A swinging arm that holds up heavy, hot rings beside a heater. Datum: its hinge axis at bench level; u runs to the tip, v outward, z up.

- On top lies a 4 mm steel plate, its face at z = 105, its outer edge at v = 36.2, with M5 screws at u = 81 and 431, v = 7. Plate and a lower lug form the hinge.
- Lug under z = 19: M5 at (83, 4) and (68, 27).
- M6 glides below at u = 62 and 458.5, v = 6.
- Latch in the outer face at u = 448, z = 52, cut-out 40.4 × 22.4.
- Inside, a stored bar fills u = 32 to 432 and z = 31 to 71, out to v = 26.5. Its two cradles, at u = 114 to 159 and 394 to 439, fill z = 26 to 35.5, out to v = 34.
- Base: wall at v = -16; knuckle of up to 46.5 radius round the axis; a fin at u = 473 to 478, up to z = 90 and out to v = 42.
- Outer limit v = 68.

Load: 1,500 N anywhere between the glides. 400 a year.

The arm has to swing away from the stored bar, so it is a channel, open toward the base. A sand casting in A356 gives that shape with its pads in one piece, and 400 a year pay for a pattern and two core boxes. The inside takes a core, since the wall near the tip hides the space behind it from the draw. In the core box that wall runs on to the outer wall, and a small second core, pasted into the outer part of its slot, keeps the gap between the two open. The wall's sides and the pads' ends narrow toward the base by 1° a side, for without draft they would tear the sand.

A 5 mm outer wall carries the load. In the middle of the 396 mm span, 1,500 N gives 149 N·m; on 70 mm of wall alone that is 36 MPa. It leans out by 10.5° to clear cradles and fin. The top flange is a rebate for the plate, with a 3 mm rim that stops 1 mm under its face, so hot work never touches the arm's own coating.

The lower flange passes under the cradles with 2 mm to spare. At the ends it thickens to pads of 8.5 to 10 mm for the glides and lug screws. A wall near the tip, 6.5 mm thick and 5.5 mm at its edge toward the base, leads the load down to that glide's pad. Toward the hinge only the outer wall goes on, round the knuckle.

The hinge glide has no wall above it, for the stored bar is in the way, and there 5 mm of outer wall would be too weak. With 1,500 N right over that glide, the foot of such a wall stands 44 mm aside and is bent by 66 N·m. Even spread over 100 mm of wall that is 158 MPa, and A356 as cast yields at about 85 MPa. So the wall grows inward to 12 mm from u = 51 to 99, over the pad: 61 N·m on those 48 mm gives 53 MPa, and the bar stays 6.7 mm clear. Bevels to pad and flange keep that thickness round the bends. From the glide to the lower bevel the pad reaches 29 mm, and 1,500 N gives it 58 MPa. The two bends are the thickest places of the casting, 13 mm at the pad and 16 mm at the flange, so the foundry sets a chill at each.

The part in CadQuery (millimetres):

```python
"""Near arm. The brief's hinge axis is at x = 434, y = -92: u = 434 - x, v = -y - 92, and z is the same."""

from math import radians, tan
import cadquery as cq

KNEE = 30
DECK_TOP = 105
LEAN = 10.5  # of the outer wall, in degrees
SLOPE = tan(radians(LEAN))
CAST_FILLET = 3
ARM_X0, ARM_X1, ARM_HALF, ARM_BOTTOM, ARM_TUCK, ARM_WALL = -42, 415, 131, 19, 135.5, 5
ARM_INNER, ARM_SOLE_Z, ARM_FLANGE_Z, ARM_FLANGE_X1, ARM_RIM = 79, 24, 93, 394, 2.5
ARM_TOP = DECK_TOP - 1  # hot work lies on the plate, clear of the rim's powder coat
ARM_RELIEF_Y, ARM_RELIEF_R = ARM_HALF - ARM_RIM - 0.5, 5.5
ARM_PADS, ARM_PAD_Z, ARM_END_WALL, ARM_HEEL = ((-37, -12), (335, 383)), 29, (6.5, 30), 7
ARM_THICK, ARM_THICK_Z = 12, (34, 84)  # the outer wall over the hinge glide, and its height between the bevels
CORE_DRAFT = tan(radians(1))  # of the pads' ends and the end wall's sides
PIVOT_X = 434
PLATE_T = 4
ARM_SEAT = DECK_TOP - PLATE_T
PLATE_SCREWS = ((3, 99), (353, 99))
LUG_SCREWS = ((351, 96), (366, 119))
TIP_GLIDE, HINGE_GLIDE = (-24.5, 98), (372, 98)  # open or shut, an arm stands on the bench at both ends
PLATE_THREAD, SOLE_THREAD = 10, 12
LATCH_X = -14
LATCH_Z = 52
LATCH_HOLE = (40.4, 22.4)
LATCH_HOLE_R = 3.2


def arm_half(z):
    return ARM_HALF + (DECK_TOP - z) * SLOPE


def bar(points, x0, x1):
    """A (y, z) polygon, extruded from x0 to x1."""
    return cq.Workplane("YZ", origin=(x0, 0, 0)).polyline(points).close().extrude(x1 - x0)


def drafted_bar(points, x0, x1):
    """A bar whose ends narrow toward the base; x0 and x1 hold at the end wall's inner edge."""
    middle, reach = -ARM_INNER - ARM_END_WALL[1], 40
    inset = reach * CORE_DRAFT
    plan = [(x0 - inset, middle - reach), (x1 + inset, middle - reach), (x1 - inset, middle + reach), (x0 + inset, middle + reach)]
    return bar(points, x0 - 2, x1 + 2).intersect(cq.Workplane("XY").polyline(plan).close().extrude(DECK_TOP))


def thick_wall():
    """Stiffens the outer wall over the hinge glide. It has bevels to pad and flange, and runs out at 45 degrees along the wall."""
    (x0, x1), (low, high), t = ARM_PADS[1], ARM_THICK_Z, ARM_THICK
    inner_low, inner_high = t - arm_half(low), t - arm_half(high)
    profile = [(1.5 - ARM_TUCK, low - t), (inner_low + t, low - t), (inner_low, low), (inner_high, high),
               (inner_high + t, high + t), (2 - arm_half(high + t), high + t), (2 - arm_half(low), low)]
    up_the_wall = cq.Plane((0, -arm_half(0), 0), (1, 0, 0), (0, SLOPE, 1))
    run_out = [(x0 - t, 0), (x1 + t, 0), (x1 - 1.5 * t, 2.5 * t), (x0 + 1.5 * t, 2.5 * t)]
    return bar(profile, x0 - t, x1 + t).intersect(cq.Workplane(up_the_wall).polyline(run_out).close().extrude(DECK_TOP))


def edges_at(part, points):
    """The edges whose middles lie nearest to the points."""
    return part.newObject([part.edges(cq.selectors.NearestToPointSelector(p)).val() for p in points])


def arm_casting():
    """The near hand: a channel, open toward the base, with a rebate for its top plate."""
    brow, knee, heel = (-arm_half(ARM_TOP), ARM_TOP), (-arm_half(KNEE), KNEE), (-ARM_TUCK, ARM_BOTTOM)
    inner_knee, inner_top = (ARM_WALL - arm_half(KNEE + 2), KNEE + 2), (ARM_WALL - arm_half(ARM_FLANGE_Z), ARM_FLANGE_Z)
    part = bar([brow, knee, heel, (ARM_HEEL - ARM_TUCK, ARM_BOTTOM), inner_knee, inner_top,
                (-ARM_INNER, ARM_FLANGE_Z + 1.5), (-ARM_INNER, ARM_SEAT), (ARM_RIM - ARM_HALF, ARM_SEAT), (ARM_RIM - ARM_HALF, ARM_TOP)],
               ARM_X0, ARM_X1)
    middle = (ARM_X0 + ARM_X1) / 2
    part = edges_at(part, [(middle, *p) for p in (knee, inner_knee, inner_top)]).fillet(3)
    part = edges_at(part, [(middle, *brow)]).fillet(1.5)

    # the lower flange joins the two pads, and passes under the stored bar's cradles
    part = part.union(bar([(-ARM_INNER, ARM_BOTTOM), (-ARM_INNER, ARM_SOLE_Z - 1), (-ARM_TUCK, ARM_SOLE_Z), (3 - ARM_TUCK, ARM_BOTTOM)],
                          ARM_PADS[0][1] - 1, ARM_PADS[1][0] + 1))
    for x0, x1 in ARM_PADS:
        part = part.union(drafted_bar([(-ARM_INNER, ARM_BOTTOM), (-ARM_INNER, ARM_PAD_Z - 1.5), (ARM_WALL - arm_half(KNEE), ARM_PAD_Z), (3 - ARM_TUCK, ARM_BOTTOM)],
                                      x0, x1))

    # the end wall leads the load from the flange down to the glide; the latch's bolt passes beside it
    wall_x0, wall_y0 = ARM_PADS[0][0], -ARM_INNER - ARM_END_WALL[1]
    wall_x1 = wall_x0 + ARM_END_WALL[0]
    part = part.union(drafted_bar([(-ARM_INNER, ARM_BOTTOM), (wall_y0, ARM_BOTTOM), (wall_y0, ARM_SEAT), (-ARM_INNER, ARM_SEAT)],
                                  wall_x0, wall_x1))

    (tip, tip_step), (hinge_step, hinge) = ARM_PADS
    wall_x, wall_y = (wall_x0 + wall_x1) / 2, wall_y0 + ARM_END_WALL[1] / 2
    inside_corners = [
        # lower flange and pads to the side wall
        ((tip_step + hinge_step) / 2, -132.7, 23.9),
        ((tip + tip_step) / 2, -136.9, 28.9),
        ((hinge_step + hinge) / 2, -136.9, 28.9),
        # ends of the pads to the side wall
        (tip, -132.7, 24),
        (hinge, -132.7, 24),
        (tip_step, -134.8, 26.4),
        (hinge_step, -134.8, 26.4),
        # steps from the pads to the lower flange
        (tip_step, -105.8, 23.5),
        (hinge_step, -105.8, 23.5),
        # foot of the end wall
        (wall_x1, wall_y, 27.9),
        (wall_x, wall_y0, 28.2),
        # head of the end wall
        (wall_x0, wall_y, 94),
        (wall_x1, wall_y, 94),
        (wall_x, wall_y0, 93.6),
    ]
    return edges_at(part, inside_corners).fillet(CAST_FILLET).union(thick_wall())


# only the wall passes round the knuckle
relief = (
    cq.Workplane("XY")
    .box(PIVOT_X - ARM_FLANGE_X1, ARM_RELIEF_Y, ARM_SEAT, centered=False)
    .edges("|Z")
    .fillet(ARM_RELIEF_R)
    .translate((ARM_FLANGE_X1, -ARM_RELIEF_Y, 0))
)

latch_plane = cq.Plane((LATCH_X, -arm_half(LATCH_Z), LATCH_Z), (1, 0, 0), (0, -1, SLOPE))
latch_hole = (
    cq.Workplane(latch_plane)
    .placeSketch(cq.Sketch().rect(*LATCH_HOLE).vertices().fillet(LATCH_HOLE_R))
    .extrude(ARM_WALL + 1, both=True)
)

seat = cq.Workplane("XY", origin=(0, 0, ARM_SEAT))
sole = cq.Workplane(cq.Plane((0, 0, ARM_BOTTOM), (1, 0, 0), (0, 0, -1)))

result = (
    arm_casting()
    .cut(relief)
    .cut(latch_hole)
    .copyWorkplane(seat)
    .pushPoints([(x, -y) for x, y in PLATE_SCREWS])
    .hole(5, PLATE_THREAD)
    .copyWorkplane(sole)
    .pushPoints(LUG_SCREWS)
    .hole(5, SOLE_THREAD)
    .copyWorkplane(sole)
    .pushPoints([TIP_GLIDE, HINGE_GLIDE])
    .hole(6, SOLE_THREAD)
)
```
